Job: hold one side of a bucket seat in a moving simulator. Two of these carry the seat between them.

Datum is the top of the two cross bearers. Each bearer offers an M8 thread 168 mm to either side of the cockpit's middle, and the bearers' threads are 290 mm apart lengthwise. Seats have M8 side holes, also 290 mm apart, and are 400 to 450 mm wide. Riders differ, so seat holes should be usable at several heights from about 45 to 125 mm.

The pair carries 250 kg and is thrown sideways at 0.5 g. Assume the seat hangs on the highest holes. Make it the same part left and right; 120 a year.

Sideways force decides the thickness. Half of 250 kg × 4.9 m/s² is 613 N per bracket, so 306 N at each end, 125 mm up: 38,000 N mm at the foot. If about 80 mm of width works there, 6 mm plate gives 480 mm³ and 80 MPa. In 3 mm it would be 320 MPa, beyond S235.

So it is an angle of 6 mm S235, laser-cut, folded once with an 8 mm inside radius, and powder-coated. The foot points inward, under the seat, where the threads are. Its two slots let the bracket slide 16 mm each way, which takes seats from 394 to 458 mm.

The upright stands 147 mm high at each end, with five 9 mm holes at 20 mm steps from 45 to 125 mm. Between the ends it drops to 56 mm, as the load comes in only at the bolts. The outline is symmetric about its middle, so one part fits both sides.

The model, in CadQuery:

```python
"""Seat bracket. A side mount for a bucket seat; x along the cockpit from its middle, y up, the foot folded toward +z."""

import math

import cadquery as cq

CLEAR = {3: 3.4, 4: 4.5, 5: 5.5, 6: 6.6, 8: 9, 10: 11, 12: 13.5}
FLOOR_Z = 668
FLOOR_T = 4
RAIL_Z = FLOOR_Z + FLOOR_T
PROFILE_W = 40
SEAT_Y, SEAT_HALF, SEAT_TOP, SEAT_BEARER = (-200, 90), 219, 865, (100, 6)
SEAT_BRACKET_T, SEAT_BRACKET_R = 6, 8  # gauge and inside radius: the brackets take the rider's sway in bending
SEAT_SLIDE = 16  # each bracket, in and out: seats 394 to 458 wide


def mirrored(points):
    """Half an outline, closed by its image across the y axis."""
    return [*points, *[(-x, y) for x, y in reversed(points) if x]]


SEAT_BOLT_X = 168

half, top, low = (SEAT_Y[1] - SEAT_Y[0]) / 2 + 26, SEAT_TOP - RAIL_Z - PROFILE_W - SEAT_BEARER[1], SEAT_BRACKET_T + SEAT_BRACKET_R

plate = (
    cq.Workplane("XY")
    .polyline(mirrored([(half, low), (half, top), (half - 52, top), (half - 100, 56)]))
    .close()
    .extrude(SEAT_BRACKET_T)
    .edges("|Z and (not <Y)")
    .fillet(10)
    .faces(">Z")
    .workplane(origin=(0, 0, 0))
    .pushPoints(mirrored([(half - 26, z) for z in range(45, 130, 20)]))
    .hole(CLEAR[8])
)

inner = low - SEAT_BRACKET_R * math.sqrt(0.5)
outer = low - low * math.sqrt(0.5)
bend = (
    cq.Workplane("YZ")
    .moveTo(low, 0)
    .lineTo(low, SEAT_BRACKET_T)
    .threePointArc((inner, inner), (SEAT_BRACKET_T, low))
    .lineTo(0, low)
    .threePointArc((outer, outer), (low, 0))
    .close()
    .extrude(half, both=True)
)

height = 53 + SEAT_SLIDE
flange = (
    cq.Workplane("XZ")
    .moveTo(0, low + height / 2)
    .rect(2 * half, height)
    .pushPoints([(x, SEAT_HALF - SEAT_BOLT_X) for x in (26 - half, half - 26)])
    .slot2D(2 * SEAT_SLIDE + CLEAR[8], CLEAR[8], 90)
    .extrude(-SEAT_BRACKET_T)
    .edges("|Y and >Z")
    .fillet(4)
)

result = plate.union(bend).union(flange)
```
